Two upright vanes cross at right angles on top of a flying camera dolly's drum. Yours goes on second, from above.

Measure from the drum's axis and its top. The top is thin sheet, flat out to a radius of about 143. The first vane is 2 mm thick and stands across the middle of yours; it is slotted from its upper edge down to 90, and its own feet reach 23 from the axis, to one side. The drum has four 4.5 mm holes for you, 50 and 120 either side of the axis and 16 out from your vane's rear face. Stay within 330 wide and 200 high.

Expect side wind of 20 m/s, rain, and hands that grab it. Sharp corners aren't welcome. Yearly need: 12.

I cut the vane from 2 mm 5052, which bends without cracking, and fold its two feet on the brake from the same blank. No separate brackets are needed.

It is 296 mm wide at the foot, 276 at the top and 181 high, with R26 upper corners for the hands. A slot 2.4 wide runs from below up to 91, so it drops over the first vane with 1 mm left at the slot's end.

Each foot is 100 mm long and starts 35 from the axis, clear of the other vane's feet. Its two outer corners are rounded to R5, because a hand can catch on square ones. Wind of 20 m/s presses with about 240 × 1.2 × 0.052 = 15 N at 90 mm height. Over 200 mm of bend that gives 1,350 / 133 = 10 MPa. Four M4 screws spread it into the thin drum.

The part in FreeCAD (millimetres):

```python
"""Keel fin. x runs along the vane from the drum's axis, y up from the drum's top, z toward the feet from the vane's rear face, which stands 1 behind the axis."""

import math
import FreeCAD as App
import Part
from FreeCAD import Vector

CLEAR = {2.5: 2.9, 3: 3.4, 4: 4.5, 5: 5.5, 6: 6.6}
FIN_W, FIN_TOP_W, FIN_H, FIN_T, FIN_CORNER = 296, 276, 181, 2, 26
FIN_BEND, FIN_FOOT, FIN_FOOT_CORNER, FIN_FEET, FIN_SCREWS, FIN_SCREW_OUT = 2.5, 24, 5, (35, 135), (-120, -50, 50, 120), 16
Y = Vector(0, 1, 0)


def outline(points):
    """A polygon; a third number rounds that corner."""
    corners = [Vector(x, y, 0) for x, y, radius in points]
    arcs = []
    for i, (x, y, radius) in enumerate(points):
        corner = corners[i]
        back = (corners[i - 1] - corner).normalize()
        ahead = (corners[(i + 1) % len(corners)] - corner).normalize()
        half = back.getAngle(ahead) / 2
        setback = radius / math.tan(half)
        middle = corner + (back + ahead).normalize() * (radius / math.sin(half) - radius)
        arcs.append((corner + back * setback, middle, corner + ahead * setback))
    edges = []
    for i, (start, middle, end) in enumerate(arcs):
        edges.append(Part.Arc(start, middle, end).toShape())
        edges.append(Part.LineSegment(end, arcs[(i + 1) % len(arcs)][0]).toShape())
    return Part.Face(Part.Wire(edges))


def both_sides(points):
    """The right half of an outline, followed by its mirror image."""
    return [*points, *[(-p[0], *p[1:]) for p in reversed(points)]]


def drill(shape, places, diameter, depth):
    return shape.cut([Part.makeCylinder(diameter / 2, depth, place, -Y) for place in places])


FIN_HOLES = [Vector(x, FIN_T, FIN_SCREW_OUT) for x in FIN_SCREWS]


def fin_blade(slot_end):
    """The flat of a fin above its bend; the two fins are halved into each other."""
    blade = outline(both_sides([(FIN_W / 2, FIN_BEND + FIN_T, 2), (FIN_TOP_W / 2, FIN_H, FIN_CORNER)]))
    width, height = FIN_T + 0.4, FIN_H + 1
    slot = Part.makeBox(width, height, FIN_T + 2, Vector(-width / 2, slot_end - height / 2, -1))
    return blade.extrude(Vector(0, 0, FIN_T)).cut(slot)


def fin_foot(x, length):
    """A foot with its bend, from x on."""
    start = FIN_BEND + FIN_T
    outer = start - start * math.sqrt(0.5)
    inner = start - FIN_BEND * math.sqrt(0.5)
    profile = Part.Wire([
        Part.Arc(Vector(x, start, 0), Vector(x, outer, outer), Vector(x, 0, start)).toShape(),
        Part.LineSegment(Vector(x, 0, start), Vector(x, 0, FIN_FOOT)).toShape(),
        Part.LineSegment(Vector(x, 0, FIN_FOOT), Vector(x, FIN_T, FIN_FOOT)).toShape(),
        Part.LineSegment(Vector(x, FIN_T, FIN_FOOT), Vector(x, FIN_T, start)).toShape(),
        Part.Arc(Vector(x, FIN_T, start), Vector(x, inner, inner), Vector(x, start, FIN_T)).toShape(),
        Part.LineSegment(Vector(x, start, FIN_T), Vector(x, start, 0)).toShape(),
    ])
    return Part.Face(profile).extrude(Vector(length, 0, 0))


def fin(slot_end):
    near, far = FIN_FEET
    feet = [fin_foot(x, far - near) for x in (near, -far)]
    sheet = fin_blade(slot_end).multiFuse(feet).removeSplitter()
    corners = [e for e in sheet.Edges
               if abs(e.CenterOfMass.z - FIN_FOOT) < 1e-4 and abs(e.CenterOfMass.y - FIN_T / 2) < 1e-4]
    sheet = sheet.makeFillet(FIN_FOOT_CORNER, corners)  # the feet's outer corners, for the hands
    return drill(sheet, FIN_HOLES, CLEAR[4], FIN_T)


def make_keel_fin():
    return fin(0)


result = make_keel_fin()
Part.show(result)
```
